- Covers a thin sensor lead that lies in the rear face of an upright arm, in a machine where wafers pass close by.
- Two arms, left and right, mirror images of each other. Preferably one strip for both.
- Datum: the arm's tilt axis and middle line. The arm's rear face is flat and 14 mm wide.
- The lead's groove is 3.5 mm wide, 3 mm inward of the middle line. It is open to the arm's inner side from 66 to 78 mm, where the lead comes in. It runs from 66 mm up to the arm's top at 211 mm, where it continues into the 12 mm sill of a frame standing on the arm and turns outward.
- Three M2.5 tapped holes, 3 mm outward, at −12, 85 and 182 mm.
- No load beyond the lead's own spring. Wiped with alcohol.
- 800 a year.

The joint between arm and frame is where a lead would be pinched or caught, so the strip does not end at the arm's top. It runs on to 223 mm, the sill's top, and covers the groove where it enters the sill. At the lower end it stops at −18 mm, 6 mm past the last screw, for a length of 241 mm.

Left and right arms have their holes on opposite sides. A flat strip with plain 2.9 mm holes can simply be turned over, so one part serves both; countersinks would have made two.

I laser-cut it from 0.76 mm 304 sheet, as wide as the arm, with corners rounded by 1 mm. With almost no load, thin sheet is enough, and it adds little weight to a tilting part. Stainless steel needs no coating that wiping could wear off; it is only passivated.

The model, in CadQuery:

```python
"""Groove strip."""

import cadquery as cq

CLEARANCE = {2: 2.4, 2.5: 2.9, 3: 3.4, 4: 4.5, 5: 5.5, 6: 6.6, 8: 9}
FOIL = 0.76


def row(count, pitch, middle=0):
    return [middle + (k - (count - 1) / 2) * pitch for k in range(count)]


MAPPER_ARM_W = 14
STRIP_Z, STRIP_HOLE_Y = (-18, 223), 3
STRIP_HOLES = row(3, 97, 85)
STRIP_SCREW_D = 2.5


strip = (
    cq.Workplane("YZ", origin=(0, 0, sum(STRIP_Z) / 2))
    .rect(MAPPER_ARM_W, STRIP_Z[1] - STRIP_Z[0])
    .extrude(FOIL / 2, both=True)
    .edges("|X")
    .fillet(1)
    .faces(">X")
    .workplane(origin=(0, 0, 0))
    .pushPoints([(STRIP_HOLE_Y, z) for z in STRIP_HOLES])
    .hole(CLEARANCE[STRIP_SCREW_D])
)

result = strip
```
